Needed: the link between an air cylinder's piston rod and the flat bar that it moves, for a gripper jaw. Two per gripper, 800 a year.

The rod is 16 mm in diameter, with an M8 thread in its end, and runs level, 34 mm above the bar's upper face. The bar is 12 mm thick. Two M8 screws come up through it, 24 mm apart on a line square to the rod, and stand out 13 mm. A plate closes the space 60 mm above the bar.

The rod pulls with 630 N and pushes with 750 N, at every carton. Rod and bar run on separate guides, so allow for about half a millimetre of misalignment when they are screwed together.

A small upright block does this: 44 mm wide, 20 mm along the rod and 50 mm high, which stays 10 mm under the plate. It is sawn from 6061-T6 flat bar and needs only two clampings for its holes.

The push of 750 N acts 34 mm up and tries to tip the block over its edge. With the foot screws in the middle of the 20 mm depth, they take 750 × 34/10/2 = 1.3 kN each, little for an M8. Their threads are 16 mm deep and end well under the rod's hole.

That hole is a plain 9 mm. The M8 screw passes through and pulls the rod's end flat against the block, and its 1 mm of play takes up the misalignment before it is tightened. A thread here would force the rod into line and load its guide. The block is tumbled and anodised.

The model, in CadQuery:

```python
"""Rod lug."""

import math
import cadquery as cq

PITCH = {3: 0.5, 4: 0.7, 5: 0.8, 6: 1, 8: 1.25, 10: 1.5, 12: 1.75, 14: 2, 16: 2, 20: 2.5, 24: 3}
CLEARANCE = {3: 3.4, 4: 4.5, 5: 5.5, 6: 6.6, 8: 9, 10: 11, 12: 13.5, 16: 17.5, 20: 22, 24: 26}
DRILL_POINT = 140
SPACER_H = 45
ADAPTER, TOP_PLATE = (420, 200, 20), (780, 260, 20)
CROSS_BEAM = (50, 560, 30)
GUIDE_H = 30
TIE_BAR = (764, 70, 12)
LUG = (44, 20, 50)
AIR_CYLINDER = (64, 135, 52)


def point_of(d, angle=DRILL_POINT):
    return d / 2 / math.tan(math.radians(angle / 2))


def tapped(d, depth):
    """A tapped hole with its pilot drill, from the origin up along z."""
    pilot, deep = round(d - PITCH[d], 1), depth + 2 * PITCH[d]
    return (
        cq.Workplane("XZ")
        .polyline([(0, 0), (d / 2, 0), (d / 2, depth), (pilot / 2, depth),
                   (pilot / 2, deep), (0, deep + point_of(pilot))])
        .close()
        .revolve(360, (0, 0), (0, 1))
    )


ADAPTER_Z = -SPACER_H - ADAPTER[2]
TOP_PLATE_Z = ADAPTER_Z - TOP_PLATE[2]
CROSS_BEAM_Z = TOP_PLATE_Z - CROSS_BEAM[2]
TIE_BAR_Z = CROSS_BEAM_Z - GUIDE_H - TIE_BAR[2]
LUG_SCREWS = [(-12, 0), (12, 0)]
AIR_ROD_Z = TOP_PLATE_Z - AIR_CYLINDER[2] / 2

part = cq.Workplane("XY").box(*LUG, centered=(True, True, False))

# Rod screw
rod_screw = (
    cq.Workplane("XZ", origin=(0, 0, AIR_ROD_Z - TIE_BAR_Z - TIE_BAR[2]))
    .circle(CLEARANCE[8] / 2)
    .extrude(LUG[1], both=True)
)
part = part.cut(rod_screw)

# Foot screws
for x, y in LUG_SCREWS:
    part = part.cut(tapped(8, 16).translate((x, y, 0)))

result = part
```
